- What it does: the upper half of a hand grip round a threaded lock ring on a drone's arm. The crew turn the ring by it, with up to 15 N m.
- Datum: x along the arm from its root, z up from the arm's axis.
- Ring: 68 mm across from x = 77 to 135, with a 6.6 mm hole in its top at x = 118; the wall there is 4.6 mm.
- Beyond the ring: a fixed 54.5 mm tail up to x = 160, over which the grip slides.
- Lower half: meets this one at z = 0. At x, y = (85, 43), (127, 43), (150, 33) it has pilots for 2.9 mm tapping screws; at the same places with y negative it has clearance holes.
- Outdoors, wet, gloved hands.
- Needed: 480 a year.

Hands need something wider than a smooth 68 mm ring. At 480 a year a mould pays, and glass-filled nylon is stiff enough for thin walls.

The shell is 2 mm thick round the ring and necks down beyond it, with 0.6 mm a side over the tail. Flanges reach 47.5 mm from the axis on both sides and serve as wings to turn it by. They are 5.5 mm thick, cored from the joint face to a 2.5 mm skin so that they don't sink, except for 9 mm at each end, which stays solid round the screws and may sink a little.

A 6 mm peg enters the ring's hole by 3 mm. If it took all 15 N m at a radius of 32.5 mm it would carry 460 N, or 26 MPa in bearing, which glass-filled nylon stands even when damp. Friction can't be counted on to help: the shell's bore is 68 mm, like the ring, and the halves meet with no gap, so the screws clamp the joint and not the ring.

Three clearance holes on one side and three pilots on the other match the lower half, so screws go in from above and below. Alone, the two bosses at x = 150 would overlap the neck by only 0.6 mm, on a patch 4 mm wide that runs out 5.5 mm up, and could break off as the screws are driven. So a web 7 mm wide ties each to the neck. It is as high as its boss, 5.5 mm on one side and 8 mm on the other, since a lower one would leave a knife edge of mould steel between boss and neck. The webs are solid and may sink a little. The lower half's designer is asked for the same webs on its two bosses there. Everything draws straight up from the joint face, with draft on flanges, bosses, webs and peg.

CAD program (OpenSCAD, mm):

```openscad
// Collar shell. The upper half of the lock ring's grip; its peg turns the ring.

$fn = 192;
eps = 0.01;

SIDES = [-1, 1];
CLEAR_3 = 3.4;  // ISO 273 clearance hole
DRAFT = 1;      // on mouldings
SHUT_OFF = 4;   // where steel shuts on steel
KNUCKLE_END = 160;
KNUCKLE_TAIL_D = 54.5;
RING_D = 68;
RING_START = 77;
RING_END = 135;
RING_PEG = 118;
PEG_D = 6;
COLLAR_D = 72;
COLLAR_NECK_D = 60;
COLLAR_FLANGE = 47.5;
COLLAR_FLANGE_T = 5.5;
COLLAR_BOSS_H = 8;
COLLAR_SCREWS = [[85, 43], [127, 43], [150, 33]];

pilots = [for (c = COLLAR_SCREWS) [c[0], -c[1]]];
neck = KNUCKLE_TAIL_D / 2 + 0.6;
low = RING_D / 2 - 3;

module bosses(centres, d, low, high) {
    for (c = centres)
        translate([c[0], c[1], low])
            cylinder(h = high - low, d = d);
}

// Revolves a profile of (radius, x) about the x axis.
module turned(profile) {
    rotate([90, 0, 90])
        rotate_extrude()
            polygon(profile);
}

// A block that narrows from its start to its end.
module drafted(x0, x1, y0, y1, start, end, radius = 0) {
    w = abs(x1 - x0);
    l = abs(y1 - y0);
    h = end - start;
    inset = h * tan(DRAFT);
    translate([(x0 + x1) / 2, (y0 + y1) / 2, start])
        if (radius > 0)
            hull()
                for (sx = SIDES, sy = SIDES)
                    translate([sx * (w / 2 - radius), sy * (l / 2 - radius), 0])
                        cylinder(h = h, r1 = radius, r2 = radius - inset);
        else
            linear_extrude(height = h, scale = [1 - 2 * inset / w, 1 - 2 * inset / l])
                square([w, l], center = true);
}

// Drafted bosses, d across at the tip.
module towers(centres, d, root, tip) {
    h = abs(tip - root);
    for (c = centres)
        translate([c[0], c[1], root])
            mirror([0, 0, tip < root ? 1 : 0])
                cylinder(h = h, r1 = d / 2 + h * tan(DRAFT), r2 = d / 2);
}

// The upper half, between ends that lean inward by the shut-off angle.
module between_ends() {
    high = COLLAR_D / 2 + 1;
    lean = high * tan(SHUT_OFF);
    rotate([90, 0, 0])
        linear_extrude(height = COLLAR_D + 2, center = true)
            polygon([
                [RING_START, 0],
                [KNUCKLE_END - 1, 0],
                [KNUCKLE_END - 1 - lean, high],
                [RING_START + lean, high]
            ]);
}

module skin() {
    intersection() {
        turned([
            [0, RING_START - 1],
            [COLLAR_D / 2, RING_START - 1],
            [COLLAR_D / 2, RING_END + 1],
            [COLLAR_NECK_D / 2, RING_END + 6],
            [COLLAR_NECK_D / 2, KNUCKLE_END],
            [0, KNUCKLE_END]
        ]);
        between_ends();
    }
    drafted(RING_START + 3, RING_END - 3, -COLLAR_FLANGE, COLLAR_FLANGE, 0, COLLAR_FLANGE_T, 4);
    towers([COLLAR_SCREWS[2]], 7, 0, COLLAR_FLANGE_T);
    towers(pilots, 7, 0, COLLAR_BOSS_H);
    // webs tie the outer bosses to the neck
    for (web = [[COLLAR_SCREWS[2], COLLAR_FLANGE_T], [pilots[2], COLLAR_BOSS_H]])
        drafted(web[0][0] - 3.5, web[0][0] + 3.5, 0, web[0][1], 0, web[1]);
}

module room() {
    difference() {
        turned([
            [0, 0],
            [RING_D / 2, 0],
            [RING_D / 2, RING_END],
            [neck, RING_END + 4.5],
            [neck, KNUCKLE_END + 10],
            [0, KNUCKLE_END + 10]
        ]);
        towers([[RING_PEG, 0]], PEG_D, COLLAR_D / 2, low);
    }
    for (side = SIDES)
        drafted(COLLAR_SCREWS[0][0] + 4, COLLAR_SCREWS[1][0] - 4,
                side * COLLAR_D / 2, side * (COLLAR_FLANGE - 2.5),
                -eps, COLLAR_FLANGE_T - 2.5, 2);
    bosses(COLLAR_SCREWS, CLEAR_3, -eps, COLLAR_BOSS_H + eps);
    bosses(pilots, 2.3, -eps, COLLAR_BOSS_H + eps);
}

difference() {
    skin();
    room();
}
```
